In a planetary gearbox, each of three planet wheels runs on a needle cage, 10 x 14 x 13 mm, and this pin is the cage's inner race. It is held in both cheeks of the carrier. Measured from the carrier's rear face, the rear cheek ends at 4.3 mm, the window at 19.5 mm and the front cheek at 27 mm. The pin goes in from the rear, may not stand out there, and may not break through the front cheek; the cheeks are bored to suit it. The wheel puts 405 N on it at peak, in either direction, in oil. A year's production takes 12,000.

Pressing a plain pin through the rear cheek would drag its race through a tight hole. This one is stepped instead: the race is 9.997 mm across, and the last 4 mm form a head of 10.5 mm. The race passes the rear cheek's larger hole untouched, and both ends tighten only at the end of the stroke.

At 25 mm long, the pin is flush at the rear and leaves 2 mm of the front cheek closed. Its 0.8 mm nose chamfer finds the front hole, and a short taper leads the head in.

Strength is no issue: 405 N in the middle of the 15.2 mm window gives about 16 MPa in bending. The needles decide the material, bearing steel 100Cr6, turned from bar and hardened right through. Race and head are then ground.

The model, in CadQuery:

```python
"""Planet pin. The needles' inner race; it stops on the floor of its hole.

z = 0 is the nose, in the front cheek; z runs rearward, and the carrier's rear face lies at z = 25.
"""

import cadquery as cq

LEAD = 0.5
NEEDLE_CAGE = (10, 14, 13)
PIN_D = NEEDLE_CAGE[0] - 0.003
PIN_L, PIN_HEAD_D, PIN_HEAD_L, PIN_NOSE = 25, 10.5, 4, 0.8

pin = (
    cq.Workplane("XZ")
    .moveTo(0, 0)
    .lineTo(PIN_D / 2 - PIN_NOSE, 0)
    .lineTo(PIN_D / 2, PIN_NOSE)
    .lineTo(PIN_D / 2, PIN_L - PIN_HEAD_L - LEAD / 2)
    .lineTo(PIN_HEAD_D / 2, PIN_L - PIN_HEAD_L)
    .lineTo(PIN_HEAD_D / 2, PIN_L)
    .lineTo(0, PIN_L)
    .close()
    .revolve(360, (0, 0, 0), (0, 1, 0))
)

result = pin
```
